One of a drone wing's ribs stands just inboard of the elevon servo. Its inboard face is 238 mm from the fuselage centreline. Dimensions run forward from the trailing edge, with heights from the chord plane.

The chord here is 333 mm. The rib fills the room between two ABS skins and is bonded to both. At the back it meets the rear spar's face at 73 mm. At the front it meets a spruce edge strip, 6 mm high, whose rear face is at 320 mm. The 3 mm main spar web crosses at 250 mm, swept 31°, with a 10 × 3 mm cap under each skin. The web is slotted from above to its mid-height. A 3 × 6 mm stringer passes under the upper skin at 150 mm. The servo's lead passes at 152 mm, 1 mm below the chord plane.

A frame that carries the servo is bonded to the outboard face; the pushrod pulls up to about 90 N if the servo stalls at the end of its travel. The wing warms by 40 K in the sun. 400 a year, two per aircraft.

Heat picks the material. Over the rib's 247 mm, plywood and ABS skins would part by 247 × 80 millionths × 40 K = 0.8 mm, all of it pulling on the glue. So the rib is ABS like the skins, laser-cut from 2 mm sheet.

It half-laps with the spar web: its slot opens downward to mid-height, where the web's own slot ends. Because the web crosses at 31°, the slot is 4.9 mm wide for a 3 mm web. The notches for the caps and the stringer are widened in the same way. At the front the rib forks 4 mm over and under the edge strip, which places the strip before gluing.

Five round windows take out weight and leave about 5 mm of rib above and below. A separate 10 mm hole, low between them, passes the servo's lead. The stretch in front of the rear spar that the servo's frame is glued to stays solid along its lower edge.

The part in CadQuery (millimetres):

```python
"""Servo rib. The servo's frame is bonded between this rib and the outer one, and its lead passes the low hole.
x runs forward from the trailing edge and z up from the chord plane; y = 0 is the rib's mid-thickness, 239 from the fuselage centreline."""

import math
import cadquery as cq

PLY = 3  # aircraft plywood
SLOT_PLAY = 0.2  # tabs and half laps
GLUE = 0.1  # bond line
BODY_R = 60
ROOT_Y, ROOT_CHORD, TIP_Y, TIP_CHORD = 60, 475, 449, 167
SECTION = [  # per cent of the chord: place, root upper and lower, tip upper and lower
    (0, 0, 0, 0, 0), (1, 2.0, -1.2, 1.5, -1.3), (3, 3.6, -1.8, 2.7, -2.1), (7, 5.4, -2.3, 4.0, -2.9),
    (14, 6.9, -2.8, 5.2, -3.5), (25, 7.8, -3.1, 5.9, -4.0), (40, 7.4, -3.3, 5.7, -4.1), (55, 5.8, -3.3, 4.7, -3.9),
    (70, 3.7, -2.5, 3.2, -3.1), (85, 1.6, -1.5, 1.7, -1.8), (100, 0.21, -0.21, 0.6, -0.6)]
UPPER, LOWER = 1, -1
CORE = 1.1
RIB, RIB_FLANGE = 2, 5  # of the skins' ABS, so that both grow alike in the sun
SERVO_RIB_Y = 238
WEB_SHARE, REAR_SPAR_X, REAR_SPAR_THICK = 0.75, 67, 6  # a share is of the chord, from the trailing edge
SPAR_CAP = (10, 3)
STRINGER = (3, 6)
STRINGER_SHARE = 0.45
STRIP_DEPTH = 12
STRIP_Z = (-2.5, 3.5)
SERVO_X, SERVO_Z = 135, -4
SERVO_PORT = (17, 4)


def crossing(edge, x):
    """Where along an edge (0 to 1) its x has that value."""
    low, high = 0.0, 1.0
    rising = edge.positionAt(1).x > edge.positionAt(0).x
    for _ in range(24):
        middle = (low + high) / 2
        low, high = (middle, high) if (edge.positionAt(middle).x < x) == rising else (low, middle)
    return low


KNOTS = [math.sqrt(row[0] + 0.01) for row in SECTION]
SWEEP = math.degrees(math.atan2(ROOT_CHORD - TIP_CHORD, TIP_Y - ROOT_Y))


def chord(y):
    return ROOT_CHORD + (TIP_CHORD - ROOT_CHORD) * (y - ROOT_Y) / (TIP_Y - ROOT_Y)


def end_sections(side, depth):
    """Points of the root and tip sections, depth under the upper or lower surface."""
    column = 1 if side == UPPER else 2
    root = [cq.Vector(ROOT_CHORD * (1 - row[0] / 100), ROOT_Y, ROOT_CHORD * row[column] / 100) for row in SECTION]
    tip = [cq.Vector(TIP_CHORD * (1 - row[0] / 100), TIP_Y, TIP_CHORD * row[column + 2] / 100) for row in SECTION]
    sections = []
    for points in (root, tip):
        curve, moved = cq.Edge.makeSpline(points, parameters=KNOTS), []
        for point, knot, a, b in zip(points, KNOTS, root, tip):
            inward = cq.Vector(0, -side, 0).cross(curve.tangentAt(knot, mode="parameter"))
            moved.append(point + inward * (depth * math.hypot(1, inward.dot(b - a) / (TIP_Y - ROOT_Y))))
        moved[0], moved[-1] = cq.Vector(moved[0].x, moved[0].y, side * GLUE), cq.Vector(0, moved[-1].y, moved[-1].z)
        sections.append(moved)
    return sections


def surface(y, side, depth):
    """The section's upper or lower line at y, from the leading to the trailing edge."""
    share = (y - ROOT_Y) / (TIP_Y - ROOT_Y)
    return cq.Edge.makeSpline([a + (b - a) * share for a, b in zip(*end_sections(side, depth))], parameters=KNOTS)


def height(x, y, side):
    line = surface(y, side, CORE)
    return line.positionAt(crossing(line, x)).z


def strip_back(y):
    """x of the leading edge strip's rear face."""
    return chord(y) - STRIP_DEPTH


def sweep_at(share):
    return math.degrees(math.atan(share * math.tan(math.radians(SWEEP))))


def under_skin(share, y, side):
    """x and z, on the ribs' edge, of the straight line that runs out at one share of the chord."""
    return share * chord(y), height(share * chord(y), y, side)


def slot_across(width, share, thick):
    """The slot in a plate of that thickness for something of that width, which crosses it at the sweep of that share of the chord."""
    sweep = math.radians(sweep_at(share))
    return (width + SLOT_PLAY) / math.cos(sweep) + thick * math.tan(sweep)


def rib_outline(y, tail, nose):
    """The room between the skins at y."""
    places = [tail + (nose - tail) * math.sin(math.pi * k / 32) for k in range(17)]
    upper, lower = ([(x, height(x, y, side)) for x in places] for side in (UPPER, LOWER))
    return (
        cq.Workplane("XZ")
        .spline(upper)
        .lineTo(*lower[-1])
        .spline(lower[-2::-1], includeCurrent=True)
        .close()
    )


def lap_level(y):
    """Half way up the spar web, where its slots and the ribs' meet."""
    return sum(under_skin(WEB_SHARE, y, side)[1] for side in (UPPER, LOWER)) / 2


SHORT_RIB_TAIL = REAR_SPAR_X + REAR_SPAR_THICK + GLUE
windows = (103, 122, 182, 214, 280)
holes = [(SERVO_X + SERVO_PORT[0], SERVO_Z + 3, 10)]

middle, outer = SERVO_RIB_Y + RIB / 2, SERVO_RIB_Y + RIB
back, web_slot = strip_back(outer) - GLUE, slot_across(PLY, WEB_SHARE, RIB)
notches = [(WEB_SHARE, side, SPAR_CAP) for side in (UPPER, LOWER)]
notches += [(STRINGER_SHARE, UPPER, STRINGER)]

plate = rib_outline(outer, SHORT_RIB_TAIL, back + 4).extrude(RIB / 2, both=True)
plate = (
    plate.moveTo(back + STRIP_DEPTH / 2, sum(STRIP_Z) / 2)
    .rect(STRIP_DEPTH, STRIP_Z[1] - STRIP_Z[0] + SLOT_PLAY)
    .cutBlind(RIB, both=True)
)
for x in windows:
    top, bottom = (height(x, outer, side) for side in (UPPER, LOWER))
    plate = (
        plate.moveTo(x, (top + bottom) / 2)
        .circle(round(top - bottom) / 2 - RIB_FLANGE)
        .cutBlind(RIB, both=True)
    )
for x, z, d in holes:
    plate = plate.moveTo(x, z).circle(d / 2).cutBlind(RIB, both=True)
for share, side, (width, depth) in notches:
    plate = (
        plate.moveTo(*under_skin(share, middle, side))
        .rect(slot_across(width, share, RIB) + depth / 8, 2 * depth + 0.8)
        .cutBlind(RIB, both=True)
    )
plate = (
    plate.moveTo(WEB_SHARE * chord(middle), lap_level(middle) - BODY_R / 2)
    .rect(web_slot, BODY_R)
    .cutBlind(RIB, both=True)
)

result = plate
```
